A finger under a small drone must reach a switch high inside it, and this piece carries the push. Heights are from the ground. The belly has a 6.3 mm hole whose outer edge is at 1.2 mm and whose inner rim, 8.6 mm across, is at 3.3 mm. Above it a tray has its underside at 20.75 mm, a 1.8 mm guide hole on the same axis, and round that a stop 4.2 mm wide that reaches down to 19.4 mm. A foam ring, 8 mm square with a 4.4 mm hole, is stuck under the tray and should be squeezed to 2.2 mm at rest, to return the piece. The switch's 1.6 mm plunger ends at 22.0 mm and closes after 0.15 mm. The piece must not touch the ground or fall out; 100,000 are needed yearly.

The push must be carried about 20 mm up, so the button is a moulded ABS stem with a cross-shaped shank of 1.2 mm ribs, which is stiff without a thick solid core. Its 6 mm face ends 0.9 mm above the ground: proud of the belly enough to feel, but never pressed by a table. A 7.6 mm flange rests on the inner rim and keeps it in.

The cross is 6.8 mm wide and ends at 18.55 mm, where it bears on the foam at the wanted 2.2 mm. A 1.6 mm tip goes on through the guide hole to 21.6 mm, 0.4 mm short of the switch, so the switch is not held down at rest. It closes after 0.55 mm of travel. The cross meets the tray's stop after 0.85 mm, which limits how far a hard thumb can force the switch and its board.

The model, in FreeCAD:

```python
"""Power button."""

import math
import FreeCAD as App
import Part
from FreeCAD import Vector

WALL = 1.0
PIN_DRAFT = 0.7
DUCT_HEIGHT = 1.2
DUCT_WALL = 1.1
FLOOR = DUCT_HEIGHT + DUCT_WALL
BAY_ROOF = 20.75
BOARD_Z = 24.5
BUTTON_D = 6
BUTTON_FLANGE_D = 7.6
BUTTON_PROUD = 0.3
BUTTON_TIP_D = 1.6
BUTTON_GAP = 0.4
BUTTON_SEAT = FLOOR + 1
SWITCH_SIZE = (4.2, 3.2, 1.8)
PLUNGER_OUT = 0.7
CUSHION_FITTED = 2.2
BUTTON_TOP = BOARD_Z - SWITCH_SIZE[2] - PLUNGER_OUT - BUTTON_GAP


def slope(degrees):
    return math.tan(math.radians(degrees))


def box(x0, x1, y0, y1, z):
    return Part.makePolygon([Vector(x0, y0, z), Vector(x1, y0, z), Vector(x1, y1, z), Vector(x0, y1, z), Vector(x0, y0, z)])


def peg(at, d, z0, z1, draft=PIN_DRAFT):
    """A round boss or core pin of diameter d at z0, which narrows toward z1."""
    base, length = Vector(at[0], at[1], z0), abs(z1 - z0)
    direction = Vector(0, 0, 1 if z1 > z0 else -1)
    if draft:
        return Part.makeCone(d / 2, d / 2 - slope(draft) * length, length, base, direction)
    return Part.makeCylinder(d / 2, length, base, direction)


def post(at, d, z0, z1, draft=PIN_DRAFT, edge=0.3):
    """A peg with a lead-in chamfer at its tip."""
    shoulder = z1 - math.copysign(edge, z1 - z0)
    tip_d = d - 2 * slope(draft) * abs(shoulder - z0)
    return peg(at, d, z0, shoulder, draft).fuse(peg(at, tip_d, shoulder, z1, 45))


def rib(x0, x1, y0, y1, top, foot=0):
    """A rib that has this outline at its free edge, and thickens toward its foot."""
    grow = slope(PIN_DRAFT) * abs(top - foot)
    free_edge = box(x0, x1, y0, y1, top)
    root = box(x0 - grow, x1 + grow, y0 - grow, y1 + grow, foot)
    return Part.makeLoft([root, free_edge], True, True)


reach, seat = BUTTON_FLANGE_D / 2 - 0.4, BAY_ROOF - CUSHION_FITTED
button = peg((0, 0), BUTTON_D, BUTTON_SEAT, DUCT_HEIGHT - BUTTON_PROUD)
flange = peg((0, 0), BUTTON_FLANGE_D, BUTTON_SEAT, BUTTON_SEAT + WALL)
ribs = [rib(-reach, reach, -0.6, 0.6, seat, BUTTON_SEAT + WALL).rotated(Vector(0, 0, 0), Vector(0, 0, 1), turn) for turn in (0, 90)]
tip = post((0, 0), BUTTON_TIP_D, seat, BUTTON_TOP, 0, 0.2)

result = button.multiFuse([flange] + ribs + [tip]).removeSplitter()
Part.show(result)
```
